Cooling water enters and leaves a small gas condenser through two of these parts. Each is joined for good, and watertight, to a stainless tube of 38 mm outside diameter and 1.5 mm wall, in a 6.1 mm hole square to the tube's surface. The free end takes a soft hose of 6 mm bore, pushed on by hand and sometimes pulled sideways with 30 N. Water arrives at 1 bar; the condenser is also steamed at 121 °C. 1,200 pieces go into a year's systems.

The nozzle joins a hose to a thin tube, so it needs a spigot, a shoulder and a hose tail. All are round, which makes it a bar-turned part. In 316L it brazes well to the stainless tube and doesn't rust in steam.

The spigot is 6 mm in diameter and 3 mm long, so it passes the 1.5 mm wall and centres itself for brazing. A 9 mm shoulder rests on the tube. On the 38 mm curve it stands off by up to 0.5 mm at its sides, and the braze fills that wedge. The shoulder's body is 15 mm long.

The tail is 12 mm long. Its crest of 7.2 mm stretches the hose by a fifth, and the 6.1 mm neck behind it lets the hose close again. The tip tapers to 5.8 mm, so the hose starts easily.

A 4 mm bore runs through. A pull of 30 N at the tip, 27 mm out, bends the spigot with 810 N mm, or 48 MPa.

The model, in build123d:

```python
"""Water nozzle."""

from build123d import *

NOZZLE_L = 27
NOZZLE_SEAT = 6
NOZZLE_BORE = 4
NOZZLE_BARB = (7.2, NOZZLE_L - 12, 12)


def section(*points):
    """Half section of a round piece, as (radius, height) or (radius, height, corner radius)."""
    face = Face(Wire.make_polygon([(p[0], 0, p[1]) for p in points]))
    for r, z, corner in (p for p in points if len(p) == 3):
        face = face.fillet_2d(corner, [face.vertices().sort_by_distance((r, 0, z))[0]])
    return face


def turned(*points):
    with BuildPart() as piece:
        revolve(section(*points))
    return piece.part


def barb(crest, z, length):
    """Outline of a hose tail: neck, crest and lead-in."""
    return [(0.425 * crest, z), (0.425 * crest, z + length - 4.5), (crest / 2, z + length - 4.5), (crest / 2, z + length - 4), (0.4 * crest, z + length)]


result = turned((NOZZLE_BORE / 2, -3), (NOZZLE_SEAT / 2, -3), (NOZZLE_SEAT / 2, 0), (4.5, 0), (4.5, NOZZLE_BARB[1]), *barb(*NOZZLE_BARB), (NOZZLE_BORE / 2, NOZZLE_L))
```
